On a moving arm, the wires of a motor and a sensor need a support beside the motor and a place for their two plug sockets; 1,200 are needed a year. From the arm plate's left edge (x), its motor-side face (y) and the motor's axis (z), the plate is 5 mm thick with M3 threads open to its rear at x 5, z 6.5 and -11.5; the motor fills x above 10.5 from y 0 to -40, a cover passes below at z -22.5, and the wires cross at z 13 between y -20 and -9, where they must be tied down. The sockets snap into a 1.5 mm panel whose rear face is at y -23, centred at z -10, with noses 6 mm wide and 10 mm high at x -22.5 and 12.5 mm high at x -14.5, and each plug is pushed home toward the arm with up to 20 N.

The sockets call for 1.5 mm sheet. The wires need a face square to z, and the arm and the plugs need two square to y, 28 mm apart. One blank of 304 with three folds gives all of them: a shelf, a tab behind the arm and a panel.

The outer plug is the hard case. Its 20 N acts 11.15 mm from the far edge of the inner socket's window, where an 18 mm high panel keeps only 18 - 12.8 = 5.2 mm of metal. The stress is 223 N mm / 1.95 mm³, about 115 MPa, which annealed 304 bears without setting. Aluminium sheet would leave less margin.

The tab wraps round the arm's edge to its rear face, where two screws hold it. The shelf ends 2.5 mm from the motor and has two 4 mm holes for a cable tie across the wires. The bracket's lower edge is 3.5 mm above the cover.

The part in FreeCAD (millimetres):

```python
"""Wire bracket. A shelf for the motor's and the sensor's wires over a web, which carries the two plugs and wraps behind the arm.
Origin: its upper left edge, at x -6.5, y 0, z 13 from the brief's datum.
SHELF_AT, SHELF_SCREWS_Z, PLUGS_X, PLUGS_Z and SHELF_TIE_X count from the whole product's origin, where the brief's datum is at (41, 0, 124)."""

import math

import FreeCAD as App
import Part
from FreeCAD import Vector

CLEARANCE = {2: 2.4, 2.5: 2.9, 3: 3.4}
PLUG_NOSE = (6, 10, 4)
PLUG_PITCH = 2.5
MOTOR_WAYS, SENSOR_WAYS = 4, 5  # of the two plugs on the arm, so that neither goes into the other's socket
TIE_W = 2.5
ARM_T = 5
SHELF_AT, SHELF_W, SHELF_Y, WEB_DROP, WEB_LOW, WEB_TAB = Vector(34.5, 0, 137), 14.5, (-64, -1), 12, 32, 16
SHELF_T, SHELF_R, SHELF_SCREWS_Z = 1.5, 1.5, 121.5
PANEL_Y, PANEL_W, PANEL_H, PLUGS_X, PLUGS_Z = -23, 21, 18, (18.5, 26.5), 114  # the panel takes the push of the plugs
SHELF_TIE_X, SHELF_TIE_Y = 42.5, (-20, -9)
Y, Z = Vector(0, 1, 0), Vector(0, 0, 1)


def pair(middle, a):
    return [middle - a * 0.5, middle + a * 0.5]


SHELF_SCREWS = pair(Vector(46, ARM_T + SHELF_T, SHELF_SCREWS_Z), Z * 18)


def bore(places, d, depth, way=Z):
    """Round holes that run down from the places, against the given way."""
    return [Part.makeCylinder(d / 2, depth, place, way * -1) for place in places]


def block(x, y, z):
    return Part.makeBox(x[1] - x[0], y[1] - y[0], z[1] - z[0], Vector(x[0], y[0], z[0]))


def folded(t, r, start, corner, end):
    """The section of a sheet that is folded along a middle line."""
    u = (start - corner).normalize()
    v = (end - corner).normalize()
    middle = corner + (u + v) * (r + t / 2)
    diagonal = (u + v) * math.sqrt(0.5)
    outer, inner = r + t, r
    a, b = start - v * (t / 2), middle - v * outer
    c, d = middle - u * outer, end - u * (t / 2)
    e, f = end + u * (t / 2), middle - u * inner
    g, h = middle - v * inner, start + v * (t / 2)
    edges = [
        Part.LineSegment(a, b).toShape(),
        Part.Arc(b, middle - diagonal * outer, c).toShape(),
        Part.LineSegment(c, d).toShape(),
        Part.LineSegment(d, e).toShape(),
        Part.LineSegment(e, f).toShape(),
        Part.Arc(f, middle - diagonal * inner, g).toShape(),
        Part.LineSegment(g, h).toShape(),
        Part.LineSegment(h, a).toShape(),
    ]
    return Part.Face(Part.Wire(edges))


def around(middle, size):
    return middle - size / 2, middle + size / 2


def with_ways(size, ways):
    return size[0], size[1] + (ways - MOTOR_WAYS) * PLUG_PITCH, size[2]


t, bend = SHELF_T / 2, SHELF_T + SHELF_R

shelf_bend = folded(
    SHELF_T, SHELF_R,
    Vector(t, SHELF_Y[0], -WEB_DROP), Vector(t, SHELF_Y[0], -t), Vector(bend + 1, SHELF_Y[0], -t),
).extrude(Y * (SHELF_Y[1] - SHELF_Y[0]))

shelf = block((bend + 1, SHELF_W), SHELF_Y, (-SHELF_T, 0))
corners = [e for e in shelf.Edges if abs(e.CenterOfMass.x - SHELF_W) < 0.01 and abs(e.CenterOfMass.z + t) < 0.01]
shelf = shelf.makeFillet(2, corners)

tab = folded(
    SHELF_T, SHELF_R,
    Vector(t, SHELF_Y[1] + SHELF_T, -WEB_LOW), Vector(t, ARM_T + t, -WEB_LOW), Vector(WEB_TAB, ARM_T + t, -WEB_LOW),
).extrude(Z * WEB_LOW)

web = block((0, SHELF_T), (PANEL_Y + bend + 1, SHELF_Y[1] + SHELF_T), (-WEB_LOW, -bend - 1))

panel = folded(
    SHELF_T, SHELF_R,
    Vector(t, PANEL_Y + 6, -WEB_LOW), Vector(t, PANEL_Y - t, -WEB_LOW), Vector(-PANEL_W, PANEL_Y - t, -WEB_LOW),
).extrude(Z * PANEL_H)

bracket = shelf_bend.multiFuse([shelf, tab, web, panel]).removeSplitter()

cuts = []
for x, ways in zip(PLUGS_X, (MOTOR_WAYS, SENSOR_WAYS)):
    w, h, _ = with_ways(PLUG_NOSE, ways)
    cuts.append(block(around(x - SHELF_AT.x, w + 0.3), (PANEL_Y - SHELF_T, PANEL_Y), around(PLUGS_Z - SHELF_AT.z, h + 0.3)))
cuts += bore([Vector(SHELF_TIE_X - SHELF_AT.x, y, 0) for y in SHELF_TIE_Y], TIE_W + 1.5, SHELF_T)
cuts += bore([seat - SHELF_AT for seat in SHELF_SCREWS], CLEARANCE[3], SHELF_T, Y)

result = bracket.cut(cuts).removeSplitter()
Part.show(result)
```
